Sample tubes stand in leaning wells of a metal rack, and this part sets how high each one sits. Measure from the roof's surface, along the well's axis.

The well is 14.0 mm across down to 1 mm, with a 0.2 mm lead-in, then 14.9 mm and open below. Wells are 18 mm apart. The tube has a 10.8 mm body and a 13 mm rim, and needs a hole of 11.0 to 11.6 mm. Some tubes stand about 5° off the well's axis, their lower ends to one side.

A tube on the rack's floor has its rim's underside at 4.7 to 6.3 mm. Raised, the part must carry the rim at about 8.3 mm; lowered, it may stand no more than 1.7 mm above the roof. It should stay at any height between, move by hand at under 10 N, and come out for cleaning without tools. Caps are closed only with it lowered. Ethanol wipes, 4 to 60 °C; 24,000 a year.

Friction has to hold the ring anywhere along 6.8 mm of travel, so the ring is its own spring. PP bends repeatedly without cracking, stands ethanol and moulds cheaply at 24,000 a year.

A 15.3 × 1.5 mm flange rests on the roof and carries the rim. The 11.4 mm bore flares to 12.4 mm, which gives the off-axis tubes room. Three slots part the 8.5 mm skirt into fingers, each with a pad that the well bends inward. Near the flange the skirt is too stiff for that. There it narrows to 13.4 mm and has two opposed beads, up to 14.4 mm across, that squeeze it slightly oval.

At the top, a 14.2 mm waist on the pads clicks onto the well's 1 mm land, and 14.8 mm barbs stop under it. Pinching the fingers frees the ring. The slots widen toward the open end, to draw from the mould; side slides form the pads, beads and barbs.

The part in build123d (millimetres):

```python
"""Height ring. Origin: the flange's underside."""

from math import radians, tan
from build123d import *

WELL_LEAD = 0.2
WELL_LAND = 1
FLANGE_D, FLANGE_T, FLANGE_R, ROOT_R = 15.3, 1.5, 0.9, 0.15
BORE_D, BORE_LEAD = 11.4, 0.5  # tube 1.5 and tube 2 hole
BORE_END_D = 12.4  # a 2 mL tube stands about 5 degrees off the well's axis, and is free in this flare
SKIRT_D, SKIRT_L, SKIRT_LEAD = 13.85, 8.5, 0.2  # the skirt runs on by 0.55 with the barbs' lead-in
ROOT_D, ROOT_L = 13.4, 4  # under the flange the skirt is narrower, with room to go oval in the well
SLOT_W, SLOT_TOP, SLOT_COUNT, SLOT_DRAFT = 3, 2, 3, 1
PAD_W, PAD_FLANK, CLICK_D = 1.2, 55, 14.2  # a pad on each finger; its waist clicks onto the well's land when the ring is up
PAD_ROWS = [(ROOT_D, 0.5), (14.17, 5), (14.35, 6.5)]  # diameter and depth: it rises as the finger gets softer
BEAD_ROWS = [(ROOT_D, 0.2), (14.2, 0.7), (14.4, ROOT_L), (ROOT_D, 8)]  # two opposed beads spring the ring oval, and hold it until the pads take over
HOOK_D, HOOK_Z, HOOK_LAND = 14.8, 7.8, 0.15  # the pad's barb stops the ring under the land; pinched in, it lets the ring out
RING_LIFT = HOOK_Z - WELL_LAND  # a tube stands on the rack's floor for the first 3.2 to 4.8


def skirt_ribs(rows, count):
    """Ribs with sloping flanks, spaced evenly round a ring's skirt; the rows give their crest, as diameter and depth."""
    with BuildPart() as ribs:
        with BuildSketch(Plane.XZ):
            outline = [(BORE_END_D, rows[0][1]), *rows, (BORE_END_D, rows[-1][1])]
            Polygon(*[(diameter / 2, -depth) for diameter, depth in outline], align=None)
        revolve()
        with BuildSketch():
            height = (HOOK_D - BORE_END_D) / 2
            with PolarLocations(HOOK_D / 2 - height / 2, count, start_angle=180 / count):
                Trapezoid(PAD_W + 2 * height / tan(radians(PAD_FLANK)), height, PAD_FLANK, rotation=-90)
        extrude(amount=-SKIRT_L, mode=Mode.INTERSECT)
    return ribs.part


with BuildPart() as ring:
    # three pads, by which the well bends the fingers in, and two beads, by which it squeezes the root
    add(skirt_ribs([*PAD_ROWS, (CLICK_D, RING_LIFT + WELL_LEAD), (CLICK_D, HOOK_Z), (HOOK_D, HOOK_Z),
                    (HOOK_D, HOOK_Z + HOOK_LAND), (SKIRT_D - 2 * SKIRT_LEAD, SKIRT_L)], SLOT_COUNT))
    add(skirt_ribs(BEAD_ROWS, 2))
    # flange and skirt
    with BuildSketch(Plane.XZ) as section:
        Polygon((BORE_D / 2, FLANGE_T), (BORE_D / 2, 0), (BORE_END_D / 2, -SKIRT_L), (SKIRT_D / 2, -SKIRT_L),
                (ROOT_D / 2, -ROOT_L), (ROOT_D / 2, 0), (FLANGE_D / 2, 0), (FLANGE_D / 2, FLANGE_T), align=None)
        for corner, radius in (((FLANGE_D / 2, FLANGE_T), FLANGE_R), ((BORE_D / 2, FLANGE_T), BORE_LEAD), ((ROOT_D / 2, 0), ROOT_R)):
            fillet(section.vertices().sort_by_distance(corner)[0], radius)
        chamfer(section.vertices().sort_by_distance((SKIRT_D / 2, -SKIRT_L))[0], SKIRT_LEAD)
    revolve()
    # round-topped slots part the skirt into fingers
    flare = SKIRT_L * tan(radians(SLOT_DRAFT))
    with BuildSketch(*[Plane.YZ.rotated((0, 0, i * 360 / SLOT_COUNT)) for i in range(SLOT_COUNT)]):
        with BuildLine():
            arch = -SLOT_TOP - SLOT_W / 2
            ThreePointArc((-SLOT_W / 2, arch), (0, -SLOT_TOP), (SLOT_W / 2, arch))
            Polyline((SLOT_W / 2, arch), (SLOT_W / 2 + flare, arch - SKIRT_L), (-SLOT_W / 2 - flare, arch - SKIRT_L), (-SLOT_W / 2, arch))
        make_face()
    extrude(amount=FLANGE_D / 2, mode=Mode.SUBTRACT)

result = ring.part
```
